Ahead of the elevon a drone's wing is open at the back, and its skins need joining there. Distances are from the elevon's hinge line. The elevon's round nose has a radius of 15.5 mm and swings 25° each way. The skins end 7 mm ahead of the hinge.

The piece spans from a rib at the inner end to another 621.6 mm further out. The clear height between the skins, centred on the hinge's height, is 33 mm at the inner end and 32 at the outer if measured 18 mm ahead of the hinge, and 35 and 34 at 30 mm. About halfway along, a third rib's tail ends 19.4 mm ahead of the hinge.

A rotor on this wing twists it with 28 N m, which asks for about 0.5 N/mm of shear between the skins. The ribs are in place first, and the skins are bonded on afterwards. Air here is damp and salty. Two per aircraft, 24 a year.

An open section is soft in twist. A web between the skins closes it into a box, and the shear it has to carry is small: 0.5 N/mm on 1 mm of thickness is 0.5 MPa. So 1 mm plywood is ample. It is light, and it glues well to ribs and skins along its edges.

I set its rear face 17.5 mm ahead of the hinge, which leaves 2 mm to the elevon's nose at every angle, since that nose is round about the hinge. Its front face clears the third rib's tail by 0.9 mm. Further forward it would strike that tail, and leave more of the skins unsupported behind it.

The piece is flat, so the laser cuts it in one pass. The upper and lower edges follow the skins' inside, tapering slightly outward, and the length leaves a glue line at the ribs. Varnish on both faces keeps the damp out; the edges stay bare for the epoxy, which then seals them.

CAD program (build123d, mm):

```python
"""Cove web. Joins the two skins ahead of the elevon, from the inner rib to the outer; x runs outward along the hinge, from 1.3 mm beyond the inner rib's face.

y is up from the hinge's height, and z runs forward from the web's rear face, which lies 17.5 mm ahead of the hinge.
"""

import functools
import math
from build123d import *

def sin(degrees):
    return math.sin(math.radians(degrees))


def cos(degrees):
    return math.cos(math.radians(degrees))


def tan(degrees):
    return math.tan(math.radians(degrees))


ROOT_X, TIP_X = 450, 1800
LEAD_Y, LEAD_SWEEP = 445, 25
TRAIL_Y, TRAIL_SWEEP = 1412, 15
WING_DEPTH = 0.048  # half the thickness, as a share of the chord
WING_BLEND = 0.92
BOND = 0.12  # epoxy between a skin and what lies under it
BODY_LEAN, BODY_FULLNESS = 0.05, 0.13
LAP_FADE = (265, 390)
COVE_WEB_V, COVE_WEB_T = -17.5, 1
ELEVON_X = (1052, 1650)
ELEVON_CHORD = 130
SERVO_RIB_U = (-7.3, -1.3)
HINGE_RIB_X = (1656, 1660)
HINGE = Plane((ELEVON_X[0], TRAIL_Y + ELEVON_X[0] * tan(TRAIL_SWEEP) - ELEVON_CHORD, 0), x_dir=(cos(TRAIL_SWEEP), sin(TRAIL_SWEEP), 0), z_dir=(0, 0, 1))


def rounded(corners):
    """A face through corners (x, y) or (x, y, radius), whichever way round they run."""
    points, ends, edges = [Vector(c[0], c[1]) for c in corners], [], []
    for k, p in enumerate(points):
        radius = corners[k][2] if len(corners[k]) > 2 else 0
        back, on = (points[k - 1] - p).normalized(), (points[(k + 1) % len(points)] - p).normalized()
        half = back.get_angle(on) / 2
        ends.append((p + back * (radius / tan(half)), p + on * (radius / tan(half))))
        if radius:
            edges.append(Edge.make_three_point_arc(ends[k][0], p + (back + on).normalized() * (radius / sin(half) - radius), ends[k][1]))
    edges += [Edge.make_line(ends[k - 1][1], ends[k][0]) for k in range(len(points))]
    face = Face(Wire(edges))
    return face if face.normal_at().Z > 0 else -face


def lead(x):
    return LEAD_Y + x * tan(LEAD_SWEEP)


def trail(x):
    return TRAIL_Y + x * tan(TRAIL_SWEEP)


def fullness(s, blend):
    """A section's depth at the share s of its chord: the body's oval, blended with a four-digit NACA section."""
    oval = 2 * math.sqrt(max(s * (1 - s), 0)) * (1 + (1 - blend) * (BODY_LEAN * (1 - 2 * s) + BODY_FULLNESS * (1 - 2 * s) ** 2))
    foil = 10 * (0.2969 * math.sqrt(max(s, 0)) - 0.126 * s - 0.3516 * s ** 2 + 0.2843 * s ** 3 - 0.1036 * s ** 4)
    return (1 - blend) * oval + blend * foil


def wing_row(x):
    return x, lead(x), trail(x), WING_DEPTH * (trail(x) - lead(x)), WING_BLEND


WING = (wing_row(ROOT_X - 20), wing_row(TIP_X + 20))


def curves(rows, offset, lift=0):
    """The upper outline of each row, moved out from the surface by offset, and by lift more at a wing root's lap."""
    shares = [(1 - cos(k * 9)) / 2 for k in range(21)]
    net = [[Vector(x, nose + (tail - nose) * s, depth * fullness(s, blend) * (0 < s < 1)) for s in shares] for x, nose, tail, depth, blend in rows]
    out = []
    for i, row in enumerate(net):
        points, raised = [], offset + lift * min(max((LAP_FADE[1] - abs(row[0].X)) / (LAP_FADE[1] - LAP_FADE[0]), 0), 1)
        for k, p in enumerate(row):
            across = net[min(i + 1, len(net) - 1)][k] - net[max(i - 1, 0)][k]
            along = row[k + 1] - row[k - 1] if 0 < k < 20 else Vector(0, 0, -1 if k else 1)
            normal = across.cross(along).normalized()
            points.append(p + Vector(0, normal.Y, normal.Z) * (raised / (1 - normal.X ** 2)))
        ends = [Vector(0, 0, points[1].Z), Vector(0, 0, -points[-2].Z)]
        if rows is WING:  # its skins run straight to the trailing edge
            run = (row[-1] - row[-3]) * (points[-3].Z / row[-3].Z)
            points[-2:], ends[1] = [points[-3] + run], run * 0.8
        out.append(Edge.make_spline(points, ends, parameters=list(range(len(points))), scale=False))
    return out


@functools.cache
def room(rows, lift=0):
    """All that lies between the upper and the lower skin."""
    return Solid.make_loft([Wire([c, c.mirror(Plane.XY)]) for c in curves(rows, 0, lift)], ruled=len(rows) == 2)


def meets(solid, origin, way):
    """Where a ray leaves the solid: the point, and the surface's normal there."""
    origin, way = Vector(origin), Vector(way)
    return max(solid.find_intersection_points(Axis(origin, way)), key=lambda hit: (hit[0] - origin).dot(way))


end = (HINGE_RIB_X[0] - HINGE.from_local_coords((0, COVE_WEB_V - COVE_WEB_T, 0)).X) / cos(TRAIL_SWEEP) - BOND
stations = [SERVO_RIB_U[1] + BOND + (end - SERVO_RIB_U[1] - BOND) * k / 3 for k in range(4)]
edge = [(u, meets(room(WING), HINGE.from_local_coords((u, COVE_WEB_V, 0)), (0, 0, 1))[0].Z) for u in stations]
with BuildPart() as web:
    with BuildSketch():
        add(rounded([*edge, *((u, -w) for u, w in edge[::-1])]))
    extrude(amount=COVE_WEB_T)

result = web.part
```
